The carriage of a rodless air cylinder lifts a steel dust band, 17 mm wide and 0.2 mm thick, over an aluminium bridge. A slider is wanted between the two, so that the band never rubs on the aluminium. The bridge is flat and 56 mm long at its centre line, in a trough 18 mm wide. On that line it has two holes of 3.2 mm diameter, 2.5 mm deep, 16 mm either side of the middle.

The band should run 1.2 mm above the bridge, level for 24 mm each side of the middle, then fall away at a radius of 120 mm. It passes at up to 1.5 m/s in both directions, lightly greased, and its tension holds everything down. One per cylinder makes 1,000 a year.

Acetal slides well on steel with little grease, and moulding gives the curved ends without machining.

The top follows the band's path: 48 mm level, then 120 mm arcs that start tangent to it, so the band meets no edge on the crest. At 60 mm long the shoe reaches 2 mm past the bridge at each end and keeps the band off the aluminium corners. Its ends are still 1.05 mm thick, close to the 1.2 mm in the middle, so the plate fills and cools evenly.

The band presses it down, so it needs no screws, only something to stop it travelling with the band. Two 2.8 mm pegs, 2 mm long, drop into the holes with 0.4 mm of play and don't touch the bottom. They are over twice as thick as the plate and cool last, which can leave shallow sinks in the top above them; the steel band spans these without harm. The body is 13.5 mm wide and lies freely in the trough. The mould parts at the flat back.

The model, in OpenSCAD:

```openscad
// Band shoe. Lies on the bridge, at z = 0; the dust band runs over its crest.

$fn = 96;

BAND_R = 120;
CREST = 24;  // half length of the level top
GUIDE_W = 13.5;
SHOE_L = 60;
SHOE_T = 1.2;
PEG_D = 2.8;
PEG_L = 2;
SHOE_PEGS = [-16, 16];

ARC_STEPS = 12;
eps = 0.01;

// Side view, y across and z up: a level top that falls away along the band's radius.
module shoe_profile() {
    sweep = asin((SHOE_L / 2 - CREST) / BAND_R);
    fall = [for (i = [0 : ARC_STEPS])
        let (a = sweep * i / ARC_STEPS)
        [CREST + BAND_R * sin(a), SHOE_T - BAND_R * (1 - cos(a))]];

    polygon(concat(
        [[-SHOE_L / 2, 0], [SHOE_L / 2, 0]],
        [for (i = [ARC_STEPS : -1 : 0]) fall[i]],
        [for (p = fall) [-p[0], p[1]]]
    ));
}

module shoe() {
    rotate([90, 0, 90])
        linear_extrude(GUIDE_W, center = true)
            shoe_profile();

    for (y = SHOE_PEGS)
        translate([0, y, -PEG_L])
            cylinder(d = PEG_D, h = PEG_L + eps);
}

shoe();
```
